- A stop bar across a ball table; the operator pushes work back against it.
- Lengthwise datum: the table's centre line. Height datum: the table's top.
- The ball tops stand 13 mm above the table, and the work rides on them.
- M6 threads in the table, 15 mm deep, at −470, 350 and 437 mm on one line.
- Ball flanges leave 64 mm free across that line.
- At the left a second bar crosses the line; its near face is at −540.5.
- Push by hand: 50 N anywhere along the bar.
- Soft aluminium edges touch it, and screw heads must not stand proud.
- Quantity: 100 a year.

Work on the balls starts 13 mm above the table, so a bar 30 mm high gives it 17 mm to bear on. It is phenolic laminate, which won't mark aluminium edges, routed to 1010 × 35 mm. The 35 mm fits between the ball flanges with 14.5 mm on each side. The left end stops 0.5 mm short of the other bar.

Each screw hole has a seat 13 mm wide and 10 deep. A washer and an M6 cap head take up 7.6 mm of that and stay below the top.

The table's threads leave 820 mm unsupported. A push of 50 N there gives 10.3 N m and 1.7 MPa, but the bar may bow about 0.8 mm. I accept that; work that must lie true goes near a screw.

The part in CadQuery (millimetres):

```python
"""Back fence. x = 0 is the bar's middle, 35 mm left of the table's centre line; z = 0 is the table's top."""

import cadquery as cq

CLEARANCE = {3: 3.4, 4: 4.5, 5: 5.5, 6: 6.6, 8: 9}
WASHER_SEAT = 13
FENCE_W, FENCE_H, FENCE_SINK = 35, 30, 10
BACK_FENCE = (1010, (-35, 600), (-435, 385, 472))


def fence(length, _, screws):
    return (
        cq.Workplane("XY")
        .box(length, FENCE_W, FENCE_H, centered=(True, True, False))
        .faces(">Z")
        .workplane(origin=(0, 0, FENCE_H))
        .pushPoints([(x, 0) for x in screws])
        .cboreHole(CLEARANCE[6], WASHER_SEAT, FENCE_SINK)
    )


result = fence(*BACK_FENCE)
```
